One half of the sensor cover on a robot's head; it holds speaker and microphones.

- Datum: wrist axis X crossing tool axis Z; this half lies at Y above 0. The other half meets it at Y 0 and is bonded on.
- The metal head ends on a plane that crosses the tool axis at Z −10 and falls 40° toward +X. Two of its lugs have inner faces at Y 44. An M3 screw comes through each, 30 mm either way along the slope and 6 mm inside the head. The head's skin is at Y 53 to 54 there.
- Speaker, 24 × 5 mm: front at (−10, 40, −76), facing +Y. Microphones, 24 × 3 mm: front at (−2, 35, −118), facing +Y. Both are waterproof.
- The forearm passes close: stay below X 48 and within 175 mm of the wrist axis.
- Coolant spray, knocks; the cover comes off for service.
- 300 a year.

Sound has to leave sideways, along Y. Splitting the cover at Y 0 lets the mould open in that direction, so sound holes and device seats need no slides. The shell is PC-ABS, 2.5 mm thick and painted, and continues the metal head's rounded skin.

In front of each device's place stands a ring, 26 mm outside and 21 mm inside. The 24 mm device is bonded onto its end, which also seals it. Seven holes inside each ring, 2.2 to 2.3 mm wide through the skin, let the sound through.

Two tongues, 5 mm thick, reach past the rim into the head. They hold M3 inserts, since screws cut straight into plastic would wear out with repeated service. Their faces lie at Y 43.85, 0.15 mm from the lugs, so the screws hardly bend them.

The rim stays 1 mm clear of the metal and opens slightly with its draft, for a foam strip. The outside also has a shallow slit, about 17 × 3.5 mm.

The part in build123d (millimetres):

```python
"""Speaker shell."""

import math
from bisect import bisect
from collections import namedtuple
from functools import cache
from itertools import accumulate
from build123d import *

Thread = namedtuple("Thread", "pitch drill clear head sink key")
METRIC = {2: Thread(0.4, 1.6, 2.4, 3.8, 4.4, 1.5), 2.5: Thread(0.45, 2.05, 2.9, 4.5, 5.5, 2), 3: Thread(0.5, 2.5, 3.4, 5.5, 6.5, 2.5), 4: Thread(0.7, 3.3, 4.5, 7, 8, 3),
          5: Thread(0.8, 4.2, 5.5, 8.5, 9.5, 4), 6: Thread(1, 5, 6.6, 10, 11, 5), 8: Thread(1.25, 6.8, 9, 13, 14, 6), 12: Thread(1.75, 10.2, 13.5, 18, 22, 10)}
Bolts = namedtuple("Bolts", "count circle m length")
Board = namedtuple("Board", "name d bore posts m socket plug_in plug_out motor_at brake_at lead_at motor_socket lead_socket reader pin amps room")
SMALL = Board("small", 60, 20, 52, 2.5, (10, 9, 5.5), 12, 21.5, 26, 19.5, 25, (13.5, 7, 5), (5, 4, 6), (22, 34), 1.4, 15, 1.5)
Drive = namedtuple("Drive", "size ratio rated peak flange seat pilot gear pitch output tilt recess dowel mount out web tie tube seal bearing stator rotor stack wall motor brake brake_screws board motor_nm brake_nm brake_w amps phase grams")
D20 = Drive(size=20, ratio=100, rated=48, peak=96, flange=96, seat=20, pilot=74, gear=33, pitch=52, output=70, tilt=(187, 770), recess=34, dowel=4, mount=Bolts(12, 85, 4, 20), out=Bolts(8, 52, 5, 16), web=9,
            tie=Bolts(6, 66.5, 2.5, 35), tube=(15, 18), seal=(24, 3), bearing=("6705", 25, 32, 4), stator=60, rotor=38, stack=12, wall=6, motor=17, brake=(44, 9), brake_screws=Bolts(3, 38, 2, 10),
            board=SMALL, motor_nm=(0.7, 1.4), brake_nm=0.6, brake_w=7, amps=(6, 12), phase=(1.3, 3.5), grams=(1100, 175, 42, 70))
LEAN = math.tan(math.radians(1.5))
COVER_WALL = 2.5
SEAM = 1
SEAM_DRAFT = 0.55
NOTCH_DEPTH = 1
HEAD_ROWS = ((-120, -48, 2, 34, 47, 2.8, 2.8), (-100, -50, -2, 36, 49, 3, 2.7), (-72, -52, -6, 43, 51, 2.9, 2.7), (-36, -53, -2, 59, 54, 2.7, 3.4), (0, -53, 0, 65, 56, 2.4, 4), (30, -52, 0, 62, 54, 2.2, 3.2), (55, -49.5, 0, 54, 50.5, 2, 2.2),
             (80, -48, 0, 50, 48.5, 2, 2))
HEAD_CROWN = 40
WRIST_SEAT = 68
HEAD_SIDE = WRIST_SEAT - D20.seat
HEAD_SPLIT = -10
HEAD_SLANT = 40
HEAD_SCREWS = ((-30, 52.9), (30, 54))
HEAD_LUG = 44
HEAD_TONGUE, TONGUE_FACE = 5, HEAD_LUG - 0.15
PANEL_Y, PANEL_THICK, PANEL = -44, 2, ((-32, -102), (13, -102), (13, -52), (-32, -22))  # x, z
HEAD_SLIT = (16, 2.5)
HEAD_SLIT_AT = (20, -138)
HEAD_PINHOLE, HEAD_PINHOLES = 1.2, ((34, -46), (27, -138))  # x, z
CAMERA = (34, 20, 38)
CAMERA_AT = (-10, -76)
SPEAKER = (24, 5)
SPEAKER_AT = (-10, 40, -76)
MICROPHONES_AT = (-2, 35, -118)


def section(z, x0, xc, x1, half, n0, n1):
    """The outline at height z: x0 to x1 long, widest at xc, full to the powers n0 and n1, leaning in from the parting by the draft."""
    edges, fine = [], []
    for k in range(401):
        c, s = math.cos(k * math.pi / 400), math.sin(k * math.pi / 400)
        reach, n = (x1 - xc, n1) if c > 0 else (x0 - xc, n0)
        rise = s ** (2 / n) if 0 < k < 400 else 0
        fine.append(Vector(xc + (reach - math.copysign(LEAN * half * rise, reach)) * abs(c) ** (2 / n), half * rise, z))
    run = [0, *accumulate((b - a).length for a, b in zip(fine, fine[1:]))]
    spots = [(bisect(run, s := run[-1] * k / 14) - 1, s) for k in range(1, 14)]
    points = [fine[0], *(fine[i] + (fine[i + 1] - fine[i]) * ((s - run[i]) / (run[i + 1] - run[i])) for i, s in spots), fine[-1]]
    for side in (1, -1):
        ways = [Vector(-LEAN, side * way, 0).normalized() * (run[-1] / 14) for way in (1, -1)]
        edges.append(Edge.make_spline([Vector(p.X, side * p.Y, z) for p in points], ways, parameters=list(range(15)), scale=False))
    return Wire(edges)


def crown(row, depth):
    """Rows that close a body beyond this row, over depth, as a barrel about a line along X at this row's height."""
    z, x0, xc, x1, half, n0, n1 = row
    rows = []
    for angle in (15, 30, 45, 58, 69, 78, 84):
        s = math.sin(math.radians(angle))
        rows.append((z + depth * s, xc + (x0 - xc) * (1 - s ** n0) ** (1 / n0), xc, xc + (x1 - xc) * (1 - s ** n1) ** (1 / n1), half * math.cos(math.radians(angle)), n0, n1))
    return rows


def even(rows, count):
    """Rows at even steps, on curves that pass through the given ones without overshoot."""
    steps = [math.hypot(b[0] - a[0], b[4] - a[4], (b[3] - a[3]) / 2) for a, b in zip(rows, rows[1:])]
    rates = [[(v - u) / h for u, v in zip(a, b)] for a, b, h in zip(rows, rows[1:], steps)]
    slopes = [rates[0], *([2 * p * q / (p + q) if p * q > 0 else 0 for p, q in zip(a, b)] for a, b in zip(rates, rates[1:])), rates[-1]]
    out = []
    for i in range(count):
        s, k = i * sum(steps) / (count - 1), 0
        while k < len(steps) - 1 and s > steps[k]:
            s, k = s - steps[k], k + 1
        t, h = s / steps[k], steps[k]
        out.append([(1 + 2 * t) * (1 - t) ** 2 * a + t * (1 - t) ** 2 * h * p + t * t * (3 - 2 * t) * b + t * t * (t - 1) * h * q for a, b, p, q in zip(rows[k], rows[k + 1], slopes[k], slopes[k + 1])])
    return out


@cache
def body(rows, wall=0, start=0, end=0):
    """A smooth solid through rows, or with wall the room in it. start, end: the depth of a crown that closes that end."""
    inset = []
    for k, r in enumerate(rows):
        a, b = rows[max(k - 1, 0)], rows[min(k + 1, len(rows) - 1)]
        step = [wall * math.hypot(1, (b[i] - a[i]) / (b[0] - a[0])) for i in (1, 3, 4)]
        inset.append((r[0], r[1] + step[0], r[2], r[3] - step[1], r[4] - step[2], r[5], r[6]))
    rows = (crown(inset[0], wall - start)[::-1] if start else []) + inset + (crown(inset[-1], end - wall) if end else [])
    return Solid.make_loft([section(*r) for r in even(rows, 22 if rows[-1][0] - rows[0][0] < 400 else 34)])


def box(x0=-300, x1=300, y0=-300, y1=300, z0=-300, z1=900):
    return Solid.make_box(abs(x1 - x0), abs(y1 - y0), abs(z1 - z0), Plane((min(x0, x1), min(y0, y1), min(z0, z1))))


def polar(r, angle):
    return r * math.cos(math.radians(angle)), r * math.sin(math.radians(angle))


def chamfered(points):
    """An outline (r, z); a third figure chamfers that corner."""
    out = []
    for before, p, after in zip(points[-1:] + points[:-1], points, points[1:] + points[:1]):
        for q in (before, after) if len(p) > 2 else ():
            t = p[2] / math.dist(p[:2], q[:2])
            out.append((p[0] + t * (q[0] - p[0]), p[1] + t * (q[1] - p[1])))
        out += [p] * (len(p) == 2)
    return out


def turned(points):
    """The half section of a round piece, as a face to revolve about Z."""
    return Face(Wire.make_polygon([(r, 0, z) for r, z in chamfered(points)]))


HEAD_RIM = Plane((0, 0, HEAD_SPLIT), (*polar(1, -HEAD_SLANT)[:1], 0, polar(1, -HEAD_SLANT)[1]), (-math.sin(math.radians(HEAD_SLANT)), 0, -math.cos(math.radians(HEAD_SLANT))))


def head_screw_planes(y=0):
    return [Plane(HEAD_RIM.from_local_coords((u, side * (y or half), -6)), HEAD_RIM.x_dir, HEAD_RIM.y_dir * side) for u, half in HEAD_SCREWS for side in (1, -1)]


COVER_GRIP = 3
BOSS_FOOT = 6.4
Shell = namedtuple("Shell", "outside inside rim seats notches", defaults=[()])  # seats: the planes on which its bosses bear


def drafted(plane, d, height, lean=LEAN / 2):
    return Solid.make_cone(d / 2, d / 2 + lean * height, height, plane)


def slab(plane, w, h, height, lean=LEAN / 2):
    """A block on a plane that widens as it rises."""
    return Solid.make_loft([Wire.make_rect(w + 2 * lean * z, h + 2 * lean * z, plane.offset(z)) for z in (0, height)], ruled=True)


def screw_pockets(seats):
    """For each screw: its hole, and the drafted counterbore for its head."""
    hole, head = METRIC[3].clear / 2, METRIC[3].head / 2 + 0.25
    pocket = Solid.revolve(turned([(0, 0), (hole, 0), (hole, COVER_GRIP), (head, COVER_GRIP), (head + 70 * LEAN / 2, COVER_GRIP + 70), (0, COVER_GRIP + 70)]), 360, Axis.Z)
    return [pocket.moved(seat.location * Rot(0, 0, 37)) for seat in seats]


def feet(s, d=BOSS_FOOT):
    """Under the bosses that reach below the rim."""
    return [drafted(seat, d, gap) for seat in s.seats for gap in [(s.rim.origin - seat.origin).dot(seat.z_dir)] if gap > 0.01]


def panel_outline(grow=0):
    with BuildSketch(Plane.XZ.offset(-PANEL_Y)) as outline:
        Polygon(*PANEL, align=None)
        fillet(outline.vertices(), 7)
        if grow:
            offset(amount=grow)
    return outline.sketch


def panel_recess(grow, y):
    return Solid.make_loft([panel_outline(grow + LEAN / 2 * out).wire().moved(Pos(0, y - PANEL_Y - out, 0)) for out in (0, 30)], ruled=True)


def head_shell(side):
    """side -1 has the camera's window behind the panel, side 1 holds the speaker and the microphones."""
    (x, z), (w, _, h), front, lean = CAMERA_AT, CAMERA, PANEL_Y + PANEL_THICK, math.degrees(LEAN / 2)
    at = lambda x, y, z: Plane((x, y, z), (1, 0, 0), (0, side, 0))
    beyond = [box(y1=0) if side > 0 else box(y0=0), box(z1=SEAM).moved(HEAD_RIM.location * Rot(-side * SEAM_DRAFT, 0, 0))]
    flat = lambda x: box(x0=0).moved(Pos(x, 0, 0) * Rot(0, 0, side * lean))
    roots = [plane.offset(-HEAD_TONGUE) for plane in head_screw_planes(TONGUE_FACE) if plane.origin.Y * side > 0]
    along = lambda plane, shift: Plane(plane.origin + HEAD_RIM.z_dir * shift, plane.x_dir, plane.z_dir)
    under = [slab(along(root, 1.5).offset(-abs(root.origin.Y)), 12, 15, abs(root.origin.Y), -LEAN / 2) for root in roots]
    rings = [at(*SPEAKER_AT), at(*MICROPHONES_AT)] if side > 0 else []
    with BuildPart() as inside:
        add(body(HEAD_ROWS, COVER_WALL, start=HEAD_CROWN))
        add([*beyond, flat(HEAD_SIDE - COVER_WALL)], mode=Mode.SUBTRACT, clean=False)
        add([slab(along(root, 8), 10, 6, 30) for root in roots] + [drafted(p, SPEAKER[0] + 2, 30) - drafted(p, SPEAKER[0] - 3, 30, -LEAN / 2) for p in rings], mode=Mode.SUBTRACT, clean=False)
        if side < 0:
            add(panel_recess(COVER_WALL, front + 2), mode=Mode.SUBTRACT, clean=False)
        add(under, clean=False)
    with BuildPart() as outside:
        add(body(HEAD_ROWS, start=HEAD_CROWN))
        add([*beyond, flat(HEAD_SIDE)], mode=Mode.SUBTRACT, clean=False)
        add(under + [slab(along(root, 1.5), 10, 13, HEAD_TONGUE, -LEAN / 2) for root in roots], clean=False)
        holes = [drafted(root, 4, 6, 0.001) for root in roots]  # for the inserts; then the grilles
        holes += [drafted(p.shift_origin(p.from_local_coords(q)), 2, 30) for p in rings for q in [(0, 0), *[polar(6, 60 * k) for k in range(6)]]]
        if side > 0:
            holes += (slab(at(HEAD_SLIT_AT[0], 0, HEAD_SLIT_AT[1]), *HEAD_SLIT, 60) - body(HEAD_ROWS, NOTCH_DEPTH, start=HEAD_CROWN)).solids()
        else:
            holes += [panel_recess(0.3, front), slab(at(x, front + 2.5, z), w, h, 3.5)]
            holes += [pit for u, v in HEAD_PINHOLES for pit in (drafted(at(u, 0, v), HEAD_PINHOLE, 60) - body(HEAD_ROWS, NOTCH_DEPTH, start=HEAD_CROWN)).solids()]
        add(holes, mode=Mode.SUBTRACT, clean=False)
    return Shell(outside.part, inside.part.intersect(outside.part).solids()[0], at(0, 0, 0), [])


side = 1
s = head_shell(side)

with BuildPart() as cover:
    add([s.outside, *feet(s)], clean=False)
    add([s.inside, *screw_pockets(s.seats), *s.notches], mode=Mode.SUBTRACT, clean=False)

result = cover.part
```
